Each large joint of a robot arm is open at one end for access to its electronics and hand brake release. It needs a lid. Datum: the joint's centre, z along its axis, 0° toward the side port.

- The housing is 116 mm across. Seen from the side, its rim climbs in an arc from z = 14 opposite the port, through 28, to about 63 over the port.
- A soft gasket lies on the rim inside the lid's edge. It is 4 mm high when free and should be squeezed to 3.2.
- Three M3 standoffs at radius 49, at 60, 180 and 300°, end at z = 62.1. Screws have 7 mm sealing washers.
- Wires inside reach z = 70.
- The top may reach z = 80.
- People touch it; IP54.
- 18,000 a year.

The quantity pays for a mould, and PC-ABS takes knocks. The lid is a 2.2 mm shell with 1.5° of draft. However steep the rim's curve, it is a cut seen from the side, so the shell still draws straight along z.

The screws pull the lid onto the standoffs at z = 62.1, so these set its height and the gasket cannot be crushed. A rib 1 mm wide follows the rim 3.2 mm above it and presses into the gasket. Outside it, a bead 5.6 mm high centres the gasket and hides it, and ends 0.4 mm above the rim.

The screws sit in notches open to the side, 7.4 mm wide at the seat for the 7 mm washers. The top is at z = 74 and its inside at 71.8, just clear of the wires, and its edge is rounded by 10 mm where people touch it.

The model, in CadQuery:

```python
"""Large cap."""

import math
import cadquery as cq

R = 58
RIM = (14, 28, 62.5)  # its height opposite the port, at the sides and over the port
TOP = 74
CROWN = 2
EDGE = 10
PLATE = 22
WEB = 3.5
POST_CIRCLE = 49
STANDOFF = 25
POSTS = (60, 180, 300)  # standoffs and cap screws, measured from the port
CAP_DRAFT = 1.5
CAP_WALL = 2.2
CAP_GAP = 0.4
CAP_RECESS = 3.7
BEAD = 1.4
BEAD_HEIGHT = 5.6
BEAD_DRAFT = 0.6
BEAD_ROUND = 1.5
GASKET = 4
GASKET_ROOM = 3.2
GASKET_RIB = 1
BOARD = 1.6
LOW_STANDOFF = 10
CLEAR = {3: 3.4}


def lean(length, degrees):
    return length * math.tan(math.radians(degrees))


def over_rim(lift=0.0, reach=30):
    """All that lies above a housing's rim, which sweeps up toward the port."""
    low, mid, high = (z + lift for z in RIM)
    x = R + 2
    return (
        cq.Workplane("XZ", origin=(0, 2 * R, 0))
        .moveTo(-x, low)
        .threePointArc((0, mid), (x, high + 1.5))
        .lineTo(x + reach, high + 1.5)
        .lineTo(x + reach, TOP + reach)
        .lineTo(-x - reach, TOP + reach)
        .lineTo(-x - reach, low)
        .close()
        .extrude(4 * R)
    )


def at_posts(radius, z):
    return cq.Workplane("XY", origin=(0, 0, z)).polarArray(radius, POSTS[0], 360, len(POSTS))


def cap_seat():
    board_level = PLATE + WEB + LOW_STANDOFF
    return board_level + BOARD + STANDOFF


def dome(inset):
    """Body of a cap, inset from its outside."""
    low, shoulder = RIM[0] - 2, TOP - CROWN - inset
    r = R + 0.4 - inset
    corner = (r - lean(shoulder - low, CAP_DRAFT), shoulder)
    outline = (
        cq.Workplane("XY")
        .moveTo(0, low)
        .lineTo(0, TOP - inset)
        .lineTo(5, TOP - inset)
        .tangentArcPoint(corner, relative=False)
        .lineTo(r, low)
        .close()
        .val()
    )
    half = (
        cq.Sketch()
        .face(outline)
        .vertices(cq.selectors.NearestToPointSelector((*corner, 0)))
        .fillet(EDGE - inset)
        .reset()
    )
    return cq.Workplane("XZ").placeSketch(half).revolve(360, (0, 0, 0), (0, 1, 0))


def skirt(inset):
    low, r = RIM[0] - 2, R + 0.6 + BEAD - inset
    return (
        cq.Workplane("YZ")
        .polyline([(0, low), (r, low), (r - lean(TOP - low, BEAD_DRAFT), TOP), (0, TOP)])
        .close()
        .revolve(360, (0, 0, 0), (0, 1, 0))
    )


def cap_skin():
    seat = cap_seat() + CAP_WALL
    width = 2 * (CAP_RECESS + lean(TOP - seat, CAP_DRAFT))
    notches = (
        at_posts((POST_CIRCLE + R) / 2, TOP)
        .slot2D(R - POST_CIRCLE + width, width)
        .extrude(seat - TOP, taper=CAP_DRAFT)
    )
    return (
        skirt(0)
        .cut(over_rim(CAP_GAP + BEAD_HEIGHT))  # the bead follows the rim
        .edges()
        .filter(lambda e: e.geomType() not in ("LINE", "CIRCLE"))
        .fillet(BEAD_ROUND)
        .union(dome(0))
        .cut(notches)  # the screws sit in open notches
    )


def cap_inside():
    seat = cap_seat()
    width = 2 * CAP_RECESS + 3.8
    rib = (
        cq.Workplane("XY")
        .circle(R - 1.6 + GASKET_RIB)
        .circle(R - 1.6)
        .extrude(TOP)
        .intersect(over_rim(GASKET_ROOM))
    )
    bosses = (
        at_posts(POST_CIRCLE + 4, TOP)
        .slot2D(8 + width, width)
        .extrude(seat - TOP, taper=CAP_DRAFT)
    )
    screw_holes = at_posts(POST_CIRCLE, seat).circle(CLEAR[3] / 2).extrude(CAP_WALL)
    return (
        skirt(BEAD)
        .cut(over_rim(GASKET + 0.3))  # the gasket lies in a rebate behind the bead
        .cut(rib)  # the rib that presses into it
        .union(dome(CAP_WALL))
        .cut(bosses)
        .union(screw_holes)
    )


result = cap_skin().cut(cap_inside()).intersect(over_rim(CAP_GAP))
```
